Coolant comes back to our chiller through the customer's hose, and has to pass the side panel into a hose inside. Design the fitting that joins the two.

Take the panel's inner face as datum. The panel is 1.2 mm steel with a 21.5 mm round hole. A G1/2 back nut, 7 mm high, clamps the fitting from outside. The customer's hose is silicone of 13 to 14 mm bore, pushed on by hand with up to 60 N and often without a clamp. The inner hose is silicone of 18 mm bore; it goes on by 26 mm and gets a worm-drive clamp. The liquid is glycol-water or ethanol from -30 to 35 °C, at 0.6 bar or less, and the clear bore should be 10 mm or more. We need 500 a year.

One piece of 304, turned from bar, has no joint of its own that could leak inside the panel. A bore of 11 mm runs through all 83 mm of it.

A hexagon, 27 across flats and 8 high, bears on the panel's inner face. It overlaps the hole by 2.75 mm a side and gives a spanner hold against the nut. The G1/2 thread outside is dry and only takes that nut. It begins 3 mm from the hexagon, after a relief for the tool, and about 5 mm of it engages.

The outer nozzle is 35 mm long. Its barbs rise from 14.8 to 16 mm, so they stretch a 13 to 14 mm hose by 14 to 23 %, and grip it without a clamp. At the barbs' roots the wall is still 1.9 mm.

The inner nozzle is 30 mm long and 19 mm thick, with two barbs of 21 mm near the tip. The clamp sits on the plain part behind them.

The part in build123d (millimetres):

```python
"""Inlet fitting. z points out of the cabinet; the panel's inner face, the brief's datum, lies at z = 8."""

from build123d import *

G_HALF = 20.955
RELIEF_D = 18
RELIEF_W = 3
HEX_H = 8
BARB_D, BARB_ROOT, BARB_BORE, BARB_L, BARB_PITCH, BARBS = 16, 14.8, 11, 35, 5.5, 4
INLET_HEX = 27
INLET_NECK = 10
INLET_STUB = 30
PIPE_D = 19
TAIL_BARB = 1
TAIL_PITCH = 5


def turned(*profile):
    """A solid of revolution about z from (diameter, z) corners."""
    with BuildPart() as part:
        with BuildSketch(Plane.XZ):
            Polygon([(d / 2, z) for d, z in profile], align=None)
        revolve(axis=Axis.Z)
    return part.part


def hexagon(flats, z0, z1):
    with BuildPart() as part:
        with BuildSketch(Plane.XY.offset(z0)):
            RegularPolygon(flats / 2, 6, major_radius=False)
        extrude(amount=z1 - z0)
    return part.part


def tail_end(d, length):
    """A nozzle with two barbs and a seat for the clamp behind them, from its tip, as (diameter, z)."""
    barbs = [p for k in (1, 2) for p in ((d + 2 * TAIL_BARB, length - k * TAIL_PITCH + TAIL_BARB), (d, length - k * TAIL_PITCH))]
    return [(d - TAIL_BARB, length), *barbs, (d, 0)]


BARB_END = [p for k in range(BARBS) for p in ((BARB_ROOT, BARB_L - k * BARB_PITCH), (BARB_D, BARB_L - (k + 1) * BARB_PITCH + 1))] + \
    [(BARB_ROOT, BARB_L - BARBS * BARB_PITCH), (BARB_D, BARB_L - (BARBS + 1) * BARB_PITCH + 1), (BARB_D, 0)]
NECK_END = [(RELIEF_D, INLET_NECK), (G_HALF, INLET_NECK - 1.5), (G_HALF, RELIEF_W), (RELIEF_D, RELIEF_W), (RELIEF_D, 0)]
bore = BARB_BORE
end = [(d, z + INLET_NECK) for d, z in BARB_END] + NECK_END
lower = tail_end(PIPE_D, INLET_STUB)
flats = INLET_HEX

chamfer = [(flats, 0), (flats + 5, -1.5)]
profile = [(d, -z) for d, z in lower + chamfer] + [(d, HEX_H + z) for d, z in reversed(end + chamfer)]
with BuildPart() as part:
    add(turned((bore, profile[0][1]), *profile, (bore, profile[-1][1])))
    add(hexagon(flats, profile[0][1], profile[-1][1]), mode=Mode.INTERSECT)

result = part.part
```
